A small amplifier box on a nutrunner needs a lid that keeps out oil mist and that a fitter can open without damage. Positions are from the centre of the opening and the box's outer face.

- Opening 29 x 36 mm with 3.5 mm corners; a ledge stops the lid 7.5 mm down.
- The lid may not stand out of the box.
- The long walls are only 2 mm thick. Each has two 3.4 mm holes, 4.5 mm below the face, at y = −12.5 and +10.5 mm, for M3 x 8 screws with 0.5 mm sealing washers.
- A 1.6 mm lead loops up to 2.8 mm below the face, near the middle, between y = 2 and 14 mm.
- Seal: an O-ring of 1 mm cord.
- 200 a year, with no money for moulds.

Walls of 2 mm are too thin to take screws from the front, so the lid is a plug that the side screws hold. It is milled from 6061, 28.8 x 35.8 x 7.5 mm, with 0.1 mm of play all round, and lies flush.

The O-ring runs round the edge in a groove 0.7 mm deep. With the play, the 1 mm cord is squeezed to 0.8 mm, a fifth. The groove lies between the outer face and the screws, so mist meets the seal first.

A hollow of 20.8 x 15 mm, starting 1.5 mm below the face, gives room to the lead. It leaves 4 mm walls, enough for eight turns of M3 thread.

A flush plug offers no edge to pull on. A 7 mm pocket in the face therefore widens to 9.5 mm under a 1 mm lip, where a blade can hook in.

The part in OpenSCAD (millimetres):

```openscad
// Box lid. A plug that lies flush in the box, sealed by an O-ring outside its screws; its outer face is at z = 0.

$fn = 96;
eps = 0.01;

PITCH = 0.5; // M3
BOX_T = 21;
ROOM_R = 3.5;
ROOM_W = 29;
ROOM_H = 36;
ROOM_Y = 1;
LID_T = 7.5;
LID_WALL = 4;
LID_FLOOR = 1.5;
LID_PLAY = 0.1;
LID_W = ROOM_W - 2 * LID_PLAY;
LID_H = ROOM_H - 2 * LID_PLAY;
LID_R = ROOM_R - LID_PLAY;
LID_HOLLOW_H = 15; // over the gauge lead's loop
LID_HOLLOW_Y = 8;
LID_GROOVE_AT = 1;
LID_GROOVE_W = 1.4;
LID_GROOVE_DEPTH = 0.7;
// a nail or a blade hooks under this lip and draws the lid
PRY_D = 7;
PRY_UNDER_D = 9.5;
PRY_LIP = 1;
PRY_H = 1.5;
PRY_Y = -6;
LID_SCREW_Y = 11.5;
LID_SCREW_Z = BOX_T - 4.5;
LID_TAP = 6.5;

module rounded_rectangle(w, h, r) {
    offset(r = r)
        square([w - 2 * r, h - 2 * r], center = true);
}

module lid_outline(inset = 0) {
    rounded_rectangle(LID_W - 2 * inset, LID_H - 2 * inset, LID_R - inset);
}

module drilled(diameter, depth) {
    translate([0, 0, -depth])
        cylinder(d = diameter, h = depth + eps);
}

// A blind thread, drilled two pitches further.
module tapped(size, depth) {
    drilled(size, depth);
    drilled(size - PITCH, depth + 2 * PITCH);
}

module groove() {
    translate([0, 0, -LID_GROOVE_AT - LID_GROOVE_W])
        linear_extrude(LID_GROOVE_W)
            difference() {
                lid_outline(-1);
                lid_outline(LID_GROOVE_DEPTH);
            }
}

module hollow() {
    translate([0, LID_HOLLOW_Y, -LID_T - eps])
        linear_extrude(LID_T - LID_FLOOR + eps)
            rounded_rectangle(LID_W - 2 * LID_WALL, LID_HOLLOW_H, ROOM_R);
}

module pry_hole() {
    translate([0, PRY_Y, 0]) {
        drilled(PRY_D, PRY_LIP + eps);
        translate([0, 0, -PRY_LIP - PRY_H])
            cylinder(d = PRY_UNDER_D, h = PRY_H);
    }
}

module lid_threads() {
    for (side = [1, -1], y = [-LID_SCREW_Y, LID_SCREW_Y])
        translate([side * LID_W / 2, y - ROOM_Y, LID_SCREW_Z - BOX_T])
            rotate([0, side * 90, 0])
                tapped(3, LID_TAP);
}

difference() {
    translate([0, 0, -LID_T])
        linear_extrude(LID_T)
            lid_outline();
    groove();
    hollow();
    pry_hole();
    lid_threads();
}
```
